Two joints of a robot each need a coupling from the servo's shaft to the reducer's wave generator, 400 a year in all. From the motor's face the shaft is Ø14 and 30 mm long, stepped up to Ø17 over its first 4 mm, with two flats 0.5 mm deep at right angles, 8 to 20 mm from the face, and an M5 thread in its end. The wave generator seats 39 mm from that face; it has a Ø20 bore, a web 5 mm thick and four M3 screws on Ø31. The coupling passes 4 N m at peak in both directions without play, runs in grease, and has to go through a Ø50 hole with the motor.

Reversing torque without play rules out a loose key. The coupling is clamped instead, and it is turned from C45 so that its small threads hold.

The Ø14 bore is 23 mm deep and ends on the shaft's tip, which sets the wave generator at 39 mm. An M5 through the middle pulls it down. At 8 kN and 0.15 friction on a mean radius of 4.9 mm, that face alone carries 5.9 N m. Two M4 set screws on the flats back it up, in a hub of Ø26 that leaves them 6 mm of wall.

The hub ends 7 mm from the motor's face, clear of the shaft's step. A Ø38 × 7 flange takes the M3 threads. The spigot is 6 mm long and centres the wave generator over the whole of its 5 mm web.

CAD program (build123d, mm):

```python
"""Adapter. Joins a servo's shaft to its wave generator, which seats on z = 0."""

import math
from build123d import *

CLEAR = {3: 3.4, 4: 4.5, 5: 5.5, 6: 6.6}
LEAD_IN = 0.5  # chamfer of pilots and seats
PILOT_PLAY = 0.02  # comes off the spigot
SHAFT_D = 14
SHAFT_L = 30
ADAPTER_SPIGOT, ADAPTER_SPIGOT_L = 20, 6
ADAPTER_D, ADAPTER_T, ADAPTER_PCD = 38, 7, 31
ADAPTER_HUB, ADAPTER_L, ADAPTER_SET_Z = 26, 32, -25
ADAPTER_REACH = 39  # from the servo's face
SHAFT_END = SHAFT_L - ADAPTER_REACH


def turned(*outline):
    """A solid of revolution about z, from its (radius, z) outline."""
    with BuildPart() as solid:
        with BuildSketch(Plane.XZ):
            with BuildLine():
                Polyline(*outline, close=True)
            make_face()
        revolve(axis=Axis.Z)
    return solid.part


class Bore(BasePartObject):
    """A flat-bottomed or through bore that goes down from where it is placed, with a lead-in if it is a seat."""

    def __init__(self, d, depth, lead=0):
        mouth = [(d / 2 + lead, 0), (d / 2, -lead)] if lead else [(d / 2, 0)]
        super().__init__(turned((0, 0), *mouth, (d / 2, -depth), (0, -depth)), mode=Mode.SUBTRACT)


class Boss(BasePartObject):
    """A cylinder between two heights."""

    def __init__(self, d, z0, z1, mode=Mode.ADD):
        super().__init__(turned((0, z0), (d / 2, z0), (d / 2, z1), (0, z1)), mode=mode)


DOWN = (0, 0, -1)


def facing(point, way):
    """A place on a face whose outward normal is way."""
    return Plane(point, z_dir=way).location


def on_top(points, z):
    return [Pos(x, y, z) for x, y in points]


def ring(pcd, count, start=0, x=0):
    """Points of a bolt circle."""
    return [(x + pcd / 2 * math.cos(a), pcd / 2 * math.sin(a)) for a in (math.radians(start + 360 * k / count) for k in range(count))]


ADAPTER_HOLES = ring(ADAPTER_PCD, 4, 45)
SET_SCREW_WAYS = [(1, 0, 0), (0, 1, 0)]
ADAPTER_SET_PLACES = [facing(Vector(way) * ADAPTER_HUB / 2 + (0, 0, ADAPTER_SET_Z), way) for way in SET_SCREW_WAYS]

with BuildPart() as adapter:
    Boss(ADAPTER_HUB, -ADAPTER_L, -ADAPTER_T)
    Boss(ADAPTER_D, -ADAPTER_T, 0)
    Boss(ADAPTER_SPIGOT - PILOT_PLAY, 0, ADAPTER_SPIGOT_L)
    ends = adapter.edges().filter_by(GeomType.CIRCLE).sort_by(Axis.Z)
    chamfer([ends[0], ends[-1]], LEAD_IN)
    with Locations(facing((0, 0, -ADAPTER_L), DOWN)):
        Bore(SHAFT_D, ADAPTER_L + SHAFT_END, LEAD_IN)
    Hole(CLEAR[5] / 2)
    with Locations(on_top(ADAPTER_HOLES, 0)):
        Bore(3, ADAPTER_T)
    with Locations(ADAPTER_SET_PLACES):
        Bore(4, ADAPTER_HUB / 2 - 4)

result = adapter.part
```
